An indoor delivery robot drives on two wheels with the motor inside. This part joins tyre, magnets and both end plates of one wheel. Positions run along the axle from the inboard end plate's seat, z = 0.

- End plates seat at z = 0 and z = 44. Each has a spigot 111.96 mm across and 4 mm long, with a 1.5 mm O-ring at mid-length that seals on this part's bore, and six 4.5 mm holes on a 120 mm circle. Their M4 screws reach in 8 mm and 7 mm.
- Magnet ring: 111.94 mm outside, 105 mm inside, bonded from z = 9 to z = 35. Its position must not depend on a fixture.
- Polyurethane tyre: 140 mm outside, 42 mm wide, centred on z = 22, at least 5 mm thick. It must not creep sideways.
- Load: 500 N on the tyre and 25.5 N m peak torque, both ways.
- Wet-mopped floors.
- 3,000 a year.

The magnets and spigots set a 112 mm bore, and the tyre wants at least 5 mm under its 140 mm. I make the outside 128, which gives a 6 mm tyre and an 8 mm wall. Turned from 6061 tube, little metal is lost and bore and tyre seat run true to each other.

The 8 mm wall takes the M4 threads in its middle with 2 mm of metal on each side. They are 10 mm deep at both ends.

A land 1 mm high, from z = 5 to 9, stops the magnet ring, which slides in from the far end. It also stays 1 mm clear of the inboard spigot. Small tapers at both mouths lead the spigots and their O-rings in.

Two grooves, 4 mm wide and 1 mm deep, key the moulded tyre against sideways creep. They begin 13 mm from each end, because the drilled holes end at 12 mm and must not run under them.

CAD program (build123d, mm):

```python
"""Rim. Here z is 33 mm more than in the brief: the inboard end plate seats at z = 33, the other at z = 77."""

from collections import namedtuple
from functools import cache
from math import cos, radians, sin, tan
from build123d import *

UP, DOWN = (0, 0, 1), (0, 0, -1)
RIM_R = 64
RIM_BORE_R = 56
RIM_Z = (33, 77)
HUB_SCREW_R = 60
HUB_SCREWS = 6
STACK = (42, 68)
SPIGOT = 4
TYRE_KEYS, TYRE_KEY_DEEP = ((46, 50), (60, 64)), 1  # grooves in the rim that lock the tyre on


def circle(r, count):
    return [(r * cos(radians(360 * k / count)), r * sin(radians(360 * k / count))) for k in range(count)]


PITCH = {3: 0.5, 4: 0.7, 5: 0.8, 6: 1, 8: 1.25, 12: 1.75}
POINT = tan(radians(20))  # 140 degree drills
Bore = namedtuple("Bore", "at way d depth kind through sink pocket", defaults=("drill", True, 0, None))


def tapped(at, way, m, depth, through=False):
    return Bore(tuple(at), tuple(way), m, depth, "tap", through)


def core_size(m):
    return round(m - PITCH[m] + 0.001, 1)


def pilot_depth(bore):
    return bore.depth + 2 * PITCH[bore.d]


@cache
def bore_shape(bore):
    r, deep = bore.d / 2, bore.depth
    if bore.pocket:
        mouth = [(bore.pocket[0] / 2, -1), (bore.pocket[0] / 2, bore.pocket[1]), (r, bore.pocket[1])]
    elif bore.sink:
        mouth = [(bore.sink / 2, -0.5), (bore.sink / 2, 0), (r, bore.sink / 2 - r)]
    else:
        mouth = [(r, -0.5)]
    if bore.through:
        floor = [(r, deep + 0.5), (0, deep + 0.5)]
    elif bore.kind == "tap":
        core = core_size(bore.d) / 2
        floor = [(r, deep), (core, deep), (core, pilot_depth(bore)), (0, pilot_depth(bore) + core * POINT)]
    else:
        floor = [(r, deep), (0, deep + r * POINT)]
    return turned([(0, mouth[0][1]), *mouth, *floor])


def drill(bores):
    """Cuts the holes into the piece that is being built."""
    add([Plane(b.at, z_dir=b.way).location * bore_shape(b._replace(at=None, way=None)) for b in bores], mode=Mode.SUBTRACT)


RIM_TAPS = [tapped((x, y, z), way, 4, 10) for z, way in zip(RIM_Z, (UP, DOWN)) for x, y in circle(HUB_SCREW_R, HUB_SCREWS)]


def turned(profile):
    """A body of revolution about z from (radius, z) corners."""
    with BuildPart() as part:
        with BuildSketch(Plane.XZ):
            Polygon(*profile, align=None)
        revolve(axis=Axis.Z)
    return part.part


def ring(outer_d, inner_d, start, end):
    return turned([(inner_d / 2, start), (outer_d / 2, start), (outer_d / 2, end), (inner_d / 2, end)])


LAND = (RIM_Z[0] + SPIGOT + 1, STACK[0])  # the magnet ring's shoulder
RIM_INSIDE = [(RIM_BORE_R + 0.6, RIM_Z[0]), (RIM_BORE_R, RIM_Z[0] + 1), (RIM_BORE_R, LAND[0]), (RIM_BORE_R - 1, LAND[0]), (RIM_BORE_R - 1, LAND[1]), (RIM_BORE_R, LAND[1]), (RIM_BORE_R, RIM_Z[1] - 1), (RIM_BORE_R + 0.6, RIM_Z[1])]


def tyre_keys():
    return [ring(2 * RIM_R + 2, 2 * (RIM_R - TYRE_KEY_DEEP), *ends) for ends in TYRE_KEYS]


@cache
def make_rim():
    with BuildPart() as part:
        add(turned([(RIM_R, RIM_Z[0]), *RIM_INSIDE, (RIM_R, RIM_Z[1])]))
        add(tyre_keys(), mode=Mode.SUBTRACT)
        drill(RIM_TAPS)
    return part.part


result = make_rim()
```
